- Carries the ratings and approval marks of an outdoor car charger, readable for the charger's whole life.
- It goes on the right side of the housing, a smooth, nearly flat polycarbonate face.
- Datum: height from the housing's bottom edge, depth from the building wall.
- Free flat area: heights 31 to 147, depths 4 to 61. A rounded corner lies below it, a separate panel above, and a projecting rim in front.
- Rain, sun and wiping; -30 to 50 °C. No mechanical load.
- The housing may not be pierced.
- 20,000 a year.

The face may not be pierced, so the label is self-adhesive. UV-stabilised polyester film 0.2 mm thick withstands rain, sun and wiping, and a steel-rule die cuts it from printed sheet. Bare print would fade and wear, so it lies under a clear UV-blocking laminate.

It is an upright rectangle, 44 mm across and 75 mm high, which suits a list of ratings in short lines. Placed from 34 to 109 mm up and from 13 to 57 mm off the wall, it keeps 3 mm from the rounded corner and 4 mm from the rim, so no edge is bent up.

Corners of 2.5 mm radius are harder to catch and peel than square ones.

The model, in CadQuery:

```python
"""Rating label.

X runs toward the building wall from a depth of 83, Y up from a height of 299,
and Z out from the housing's face.
"""

import cadquery as cq

LABEL_T = 0.2  # self-adhesive polyester, without its print


def plain_label(x0, x1, y0, y1):
    return (
        cq.Workplane("XY", origin=((x0 + x1) / 2, (y0 + y1) / 2, 0))
        .rect(x1 - x0, y1 - y0)
        .extrude(LABEL_T)
        .edges("|Z")
        .fillet(2.5)
    )


result = plain_label(26, 70, -265, -190)
```
